Ten robots a year each carry a case of power electronics, cooled by air that leaves through its rear end. This part closes that end.

- Outline to cover: 456 mm wide, 89 mm high, flush with a sheet cover. The case's floor is 1.5 mm steel sheet and ends against this part, which must stay fixed to it when the cover is off.
- Two 80 mm fans stand against its inner face, centred 115 mm to each side of the middle and 44.5 mm up. Each has a 76 mm mouth and pilot holes for 4.2 tapping screws on a 71.5 mm square. Together they move about 19 l/s.
- Two M12 panel sockets, 180 mm to each side and 20 mm up, get plugged and pulled.
- Fingers must not reach the blades.
- Outdoors in dry weather.

The air needs a wide way out that a finger can't enter. I cut the outlets straight into the plate, which saves separate guards. Each fan has eleven upright slots, 4 mm wide at 7 mm pitch, so 3 mm bars stand between them. Their lengths follow the fan's round mouth, from 76 mm in the middle to 30 mm at the sides. That opens about 26 cm² a fan, and 9.5 l/s leaves at 0.0095 / 0.0026 = 3.7 m/s.

The slots' width keeps fingertips off the blades. These start level with the fan's frame, 3 mm behind the plate's outer face, and ISO 13857 asks for 2 mm behind a 4 mm slot. Slots of 5.5 mm would open about 29 cm² a fan, but need 10 mm, so 7 mm would be missing.

The plate is flat S235, 3 mm thick, laser cut in one pass and welded to the floor. The thickness keeps the slotted areas and the socket holes stiff when plugs are pulled, and it takes a weld along its edge with little warping.

Fan screws pass 4.5 mm holes from outside. The sockets have 12.3 mm holes, and the corners are rounded at 2 mm.

CAD program (CadQuery, mm):

```python
"""Controller back. With the outlets of the two fans."""

import math
import cadquery as cq

CASE_W = 456
CASE_H = 89
FACE_T = 3
BACK_SOCKETS = [(180, 20), (-180, 20)]  # network, the front arm's enabling line
CASE_FAN = (80, 15, 71.5)
FAN_X = 115
VENT_W = 4  # the widest slot that keeps fingertips off blades 3 mm behind the outer face
VENT_PITCH = 7
CLEAR = {2: 2.4, 3: 3.4, 4: 4.5, 5: 5.5, 6: 6.6, 8: 9, 10: 11}


def grid(dx, dy, x=0, y=0):
    """The corners of a rectangle, or the two ends of a line if one side is 0."""
    return sorted({(x + i * dx / 2, y + k * dy / 2) for i in (-1, 1) for k in (-1, 1)})


fans = grid(2 * FAN_X, 0, 0, CASE_H / 2)

back = (
    cq.Workplane("XY")
    .box(CASE_W, CASE_H, FACE_T, centered=(True, False, False))
    .edges("|Z")
    .fillet(2)
    .faces(">Z")
    .workplane(origin=(0, 0, 0))
)
for x in (VENT_PITCH * (k - 5) for k in range(11)):
    length = round(2 * math.sqrt((CASE_FAN[0] / 2 - 2) ** 2 - x ** 2))
    back = back.pushPoints([(fx + x, fy) for fx, fy in fans]).slot2D(length, VENT_W, 90).cutThruAll()

back = (
    back.pushPoints([p for fan in fans for p in grid(CASE_FAN[2], CASE_FAN[2], *fan)])
    .hole(CLEAR[4])
    .pushPoints(BACK_SOCKETS)
    .hole(2 * 6.15)
)

result = back
```
